Design the lid of a small gearmotor that spins a vacuum robot's side brush; it closes the gear room against hair and carries the front of the output shaft. Measured from the motor axis, with x to the output and z from the case's back, it sits at z 8.2 on a tray with 13.5 mm round ends 34.5 mm apart, a rebate 0.7 mm wide and 0.8 mm deep, catches 4 mm wide and 0.65 mm proud at x 19.6 on both sides (undersides at z 5.6), and bosses for 2 mm screws with 5 mm heads at (8.3, 17) and (47.5, -10.9); it also steadies 1.5 mm pins at (8.9, 3.5) and (18.5, 0) that end at z 10.8, over gears whose hubs end at z 9.3 and whose teeth reach z 10.7 (the second gear's stand round a hollow 6.1 mm wide), and an 8.3 mm journal at (34.5, 0) whose thrust washer tops out at z 10.2. The shaft pulls with 30 N or presses sideways with 100 N, the brush starts at z 13, and 300,000 are needed a year.

ABS, injection moulded, gives lid, bearing and latches in one shot. The face lies at z 12.5, half a millimetre under the brush, and is 1.4 mm thick.

The journal turns in an 8.5 mm bore, 2.15 mm long. Its boss is 11.3 mm wide and ends 0.15 mm above the washer, so a pull lands on a flat ring. Two ears of 1.3 mm take the screws, one on each side of the shaft.

Each latch is a U-shaped loop with legs 2 mm wide and 1 mm thick. A pocket behind each leg frees it from z 10.1 down, so it bends over 4.7 mm: 0.4 mm of travel strains it 2.7%. The wall steps inward behind the pockets to stay closed. The mould reaches the loops through their own slots, so no slide is needed.

Blind 1.6 mm seats hold the pins' ends and shut them in; ribs steady the first one. A lip 0.6 mm thick and 0.7 mm deep drops into the rebate with 0.1 mm of play and bars hair.

The part in build123d (millimetres):

```python
"""Cover."""

from collections import namedtuple
from math import acos, cos, degrees, radians, sin, tan
from build123d import *

CASE_R = 13.5  # both round ends, at the seam
CASE_T = 12.5  # back face to output face
SEAM_Z = 8.2
EDGE_R = 0.4
WALL = 1.4
DRAFT = 1
BORE_DRAFT = 0.5
SHUT_DRAFT = 3  # at the latches, where the halves of a mould shut on each other
LEAD_IN, BREAK, INSIDE_R = 0.3, 0.2, 0.3  # at the mouth of a bore, on small edges, in hidden corners
LIP_T = 0.6
LIP_H = 0.7
RIB_T = 1
COVER_RIB_H = 1.3
CEILING_Z = CASE_T - WALL
RECESS_D, RECESS_DEPTH = 3.6, 0.7  # in the cover, over the second gear's pin
PAD_T = 0.95  # behind that recess
Stage = namedtuple("Stage", "module pinion wheel face")
FIRST = Stage(0.4, 10, 38, 1.8)
SECOND = Stage(0.5, 10, 31, 2.3)
THIRD = Stage(0.5, 19, 45, 2.8)
TAKE_UP = 0.03  # the axes of the first two meshes stand so much closer, as the teeth push their gears apart within the bores' play
LEVEL_GAP = 0.8  # between one wheel and the next; end float and rocking take 0.6 of it at most
FLOAT = 0.15  # at each end of a gear
FIRST_Z = 2  # underside of the first wheel
SECOND_Z = FIRST_Z + FIRST.face + LEVEL_GAP
THIRD_Z = SECOND_Z + SECOND.face + LEVEL_GAP
AB, BC, CD = (s.module * (s.pinion + s.wheel) / 2 - closer for s, closer in ((FIRST, TAKE_UP), (SECOND, TAKE_UP), (THIRD, 0)))
OFFSET = 34.5  # motor axis to output axis
AC = OFFSET - CD
B_ANGLE = degrees(acos((AB**2 + AC**2 - BC**2) / (2 * AB * AC)))
AXIS_B = Vector(AB, 0).rotate(Axis.Z, B_ANGLE)
AXIS_C = Vector(AC, 0)
AXIS_D = Vector(OFFSET, 0)
PIN_L = 10
PIN_SLIP, PIN_END_PLAY = 1.6, 0.3  # its seat in the cover
HUB_D = 3.4
HUB_TOP = 9.3  # both hubs run up to the cover's seats, so that each gear is guided over four times its pin's diameter
PIN_Z = 0.8  # floor of both pins' holes
WEB_T = 1.1
JOURNAL_BORE = 8.5
THRUST_D, THRUST_H = 11.3, 0.3  # the land on the wheel's web
THRUST_Z = THIRD_Z + (THIRD.face + WEB_T) / 2 + THRUST_H
WASHER_T = 0.25
LUG_D = 6.8
LUG_OUT = CASE_R + 3.5  # middle of every lug and boss
BOSS_TURN = -40  # the second boss stands beyond the output, so that a pull on the brush falls between both case screws
BOSSES = [(8.3, LUG_OUT, 90),
          (OFFSET + LUG_OUT * cos(radians(BOSS_TURN)), LUG_OUT * sin(radians(BOSS_TURN)), BOSS_TURN)]
EAR_T = 1.3
TAB_R, ROOT_R = 0.3, 0.5  # on the edges of lugs, bosses and ears, and where they leave the wall
SCREW_CLEAR = 2.4
LATCH_X = 19.6
LOOP_W, LOOP_SLOT, LOOP_T, LOOP_GAP = 9, 5, 1, 0.1
LOOP_TIP_Z, LOOP_BAR, LOOP_ROOT_Z, LOOP_CORNER = 3.8, 1.6, 11.1, 0.5
LEG_PITCH = (LOOP_W + LOOP_SLOT) / 2
RELIEF_Z, RELIEF_W, RELIEF_DEPTH = 10.1, 2.8, 1.3  # a pocket behind each leg lets it bend from this height
BACKING_T = 1  # the cover's wall behind those pockets
SLOPE = tan(radians(DRAFT))
BORE_SLOPE = tan(radians(BORE_DRAFT))
SHUT_SLOPE = tan(radians(SHUT_DRAFT))
ON_BASE = (Align.CENTER, Align.CENTER, Align.MIN)
HANGING = (Align.CENTER, Align.CENTER, Align.MAX)


def outline(inset=0):
    """The case seen along the shafts, so far inside its seam."""
    with BuildSketch() as sketch:
        with Locations((OFFSET / 2, 0)):
            SlotCenterToCenter(OFFSET, 2 * (CASE_R - inset))
    return sketch.sketch


def rising(sketch, z):
    """The sketch's faces at that height, looking toward the brush."""
    return [f if f.normal_at().Z > 0 else -f for f in sketch.moved(Pos(0, 0, z)).faces()]


def sinking(sketch, z):
    """The sketch's faces at that height, looking toward the motor."""
    return [-f for f in rising(sketch, z)]


def half_section(*points):
    """A profile of (radius, z) points, to be turned about Z; a third number rounds that corner."""
    with BuildSketch(Plane.XZ) as sketch:
        with BuildLine():
            Polyline([p[:2] for p in points], close=True)
        make_face()
        for r, z, radius in (p for p in points if len(p) == 3):
            fillet(sketch.vertices().sort_by_distance((r, z, 0))[0], radius)
    return sketch.sketch


def post(diameter, z_root, z_end):
    """A drafted boss of that diameter at its free end, with a fillet at its root; its foot lies inside the wall."""
    root = diameter / 2 + abs(z_end - z_root) * BORE_SLOPE
    foot, z_foot = root + 2 * INSIDE_R, z_root + (BREAK if z_end < z_root else -BREAK)
    with BuildPart() as part:
        revolve(half_section((0, z_foot), (foot, z_foot), (foot, z_root), (root, z_root, INSIDE_R), (diameter / 2, z_end), (0, z_end)), Axis.Z)
    return part.part


def seat(diameter, z_floor, z_mouth, lead=LEAD_IN, slope=0):
    """The room of a bore with a lead-in at its mouth."""
    way, r = (1 if z_mouth > z_floor else -1), diameter / 2
    r_mouth = r + slope * abs(z_mouth - z_floor)
    with BuildPart() as part:
        revolve(half_section((0, z_floor), (r, z_floor), (r_mouth, z_mouth - way * lead), (r_mouth + lead * tan(radians(30)), z_mouth), (0, z_mouth)), Axis.Z)
    return part.part


def tab(height):
    """A round-ended ear that stands so high on the seam, or a lug or boss that hangs from it; it reaches back into the wall, against X."""
    with BuildPart() as part:
        with BuildSketch() as sketch:
            with Locations((-LUG_D / 2, 0)):
                SlotCenterToCenter(LUG_D, LUG_D)
        extrude((rising if height > 0 else sinking)(sketch.sketch, SEAM_Z), abs(height), taper=DRAFT)
        fillet(part.faces().sort_by(Axis.Z)[-1 if height > 0 else 0].edges(), TAB_R)
    return part.part


def places(rows):
    return [Location((x, y, 0), turn) for x, y, turn in rows]


def loop_face(z):
    """How far out a loop's inner face lies at that height."""
    return CASE_R + LOOP_GAP + (SEAM_Z - z) * SHUT_SLOPE


def reliefs():
    """The room behind both legs of a loop, from the lip's edge up."""
    z = SEAM_Z - LIP_H
    with BuildPart() as part:
        with BuildSketch(Plane.XY.offset(z)):
            with Locations((0, loop_face(z))), GridLocations(LEG_PITCH, 0, 2, 1):
                Rectangle(RELIEF_W, RELIEF_DEPTH, align=(Align.CENTER, Align.MAX))
        extrude(amount=RELIEF_Z - z, taper=SHUT_DRAFT)
    return part.part


def loop():
    """The cover's U-shaped latch: two legs, and a bar that drops behind the catch."""
    tip, root = loop_face(LOOP_TIP_Z), loop_face(RELIEF_Z)
    length, bar_z = LOOP_ROOT_Z - LOOP_TIP_Z, LOOP_TIP_Z + LOOP_BAR
    with BuildPart() as part:
        with BuildSketch(Plane.YZ) as side:
            with BuildLine():
                Polyline((tip, LOOP_TIP_Z), (tip + LOOP_T, LOOP_TIP_Z), (loop_face(LOOP_ROOT_Z) + LOOP_T, LOOP_ROOT_Z),
                         (CASE_R - WALL / 3, LOOP_ROOT_Z), (CASE_R - WALL / 3, RELIEF_Z), (root, RELIEF_Z), close=True)
            make_face()
            fillet(side.vertices().sort_by_distance((root, RELIEF_Z, 0))[0], INSIDE_R)
            fillet(side.vertices().group_by(Axis.Y)[-1].sort_by(Axis.X)[-1], EDGE_R)
            chamfer(side.vertices().group_by(Axis.Y)[0].sort_by(Axis.X)[0], LEAD_IN)
        extrude(amount=LOOP_W, both=True)
        with BuildSketch(Plane.XZ) as front:
            with Locations((0, LOOP_TIP_Z)):
                Trapezoid(LOOP_W, length + 1, 90 - DRAFT, align=(Align.CENTER, Align.MIN))
            fillet(front.vertices().group_by(Axis.Y)[0], LOOP_CORNER)
            with Locations((0, bar_z)):
                Trapezoid(LOOP_SLOT + 2 * length * SLOPE, length, 90 - DRAFT, rotation=180, align=(Align.CENTER, Align.MAX), mode=Mode.SUBTRACT)
        extrude(amount=2 * CASE_R, both=True, mode=Mode.INTERSECT)
    return part.part


bearing_z, pad_z = THRUST_Z + WASHER_T + FLOAT, CASE_T - RECESS_DEPTH - PAD_T
with BuildPart() as cover:
    extrude(rising(outline(), SEAM_Z), CASE_T - SEAM_Z, taper=DRAFT)
    fillet(cover.faces().sort_by(Axis.Z)[-1].edges(), EDGE_R)
    # locating lip
    extrude(sinking(outline(WALL - LIP_T), SEAM_Z), LIP_H, taper=DRAFT)
    chamfer(cover.faces().sort_by(Axis.Z)[0].edges(), BREAK)
    # ears for the case screws
    with Locations(places(BOSSES)):
        add(tab(EAR_T))
    fillet(cover.edges(Select.NEW).filter_by_position(Axis.Z, SEAM_Z + TAB_R, CASE_T), ROOT_R)
    # gear room
    extrude(rising(outline(WALL - LIP_H * SLOPE), SEAM_Z - LIP_H), CEILING_Z - SEAM_Z + LIP_H, taper=DRAFT, mode=Mode.SUBTRACT)
    fillet(cover.faces().filter_by(Plane.XY).filter_by_position(Axis.Z, CEILING_Z - 0.01, CEILING_Z + 0.01).sort_by(SortBy.AREA)[-1].edges(), EDGE_R)
    # the wall steps inward behind each leg of a latch
    with BuildSketch() as backing:
        with Locations((LATCH_X, 0)), PolarLocations(0, 2), Locations((0, loop_face(SEAM_Z - LIP_H) - RELIEF_DEPTH)), GridLocations(LEG_PITCH, 0, 2, 1):
            RectangleRounded(RELIEF_W + 2 * BACKING_T, BACKING_T, INSIDE_R, align=(Align.CENTER, Align.MAX))
    extrude(sinking(backing.sketch, CEILING_Z), CEILING_Z - SEAM_Z + LIP_H, taper=BORE_DRAFT)
    # latch loops
    with Locations((LATCH_X, 0)), PolarLocations(0, 2):
        add(reliefs(), mode=Mode.SUBTRACT)
        add(loop())
    # ribs that steady the first gear's seat
    with BuildSketch() as ribs:
        with Locations(AXIS_B):
            Rectangle(RIB_T, 4 * CASE_R)
            Rectangle(4 * CASE_R, RIB_T, align=(Align.MAX, Align.CENTER))
        add(outline(WALL / 2), mode=Mode.INTERSECT)
    extrude(sinking(ribs.sketch, CEILING_Z), COVER_RIB_H)
    # the recess in the face, and the pad behind it
    with Locations(AXIS_C):
        with Locations((0, 0, pad_z)):
            Cone(RECESS_D / 2 + PAD_T, RECESS_D / 2 + PAD_T + CEILING_Z - pad_z, CEILING_Z - pad_z, align=ON_BASE)
        with Locations((0, 0, CASE_T)):
            Cylinder(RECESS_D / 2, RECESS_DEPTH, align=HANGING, mode=Mode.SUBTRACT)
    # blind seats that steady the gear pins and shut them in
    for axis, root in ((AXIS_B, CEILING_Z), (AXIS_C, pad_z)):
        with Locations(axis):
            add(post(HUB_D, root, HUB_TOP + FLOAT))
            add(seat(PIN_SLIP, PIN_Z + PIN_L + PIN_END_PLAY, HUB_TOP + FLOAT), mode=Mode.SUBTRACT)
    # output bearing
    with Locations(AXIS_D):
        add(post(THRUST_D, CEILING_Z, bearing_z))
        add(seat(JOURNAL_BORE, CASE_T, bearing_z), mode=Mode.SUBTRACT)
    # a plain hole through each ear
    with Locations([(x, y, SEAM_Z + EAR_T) for x, y, _ in BOSSES]):
        Hole(SCREW_CLEAR / 2, EAR_T)

result = cover.part
```
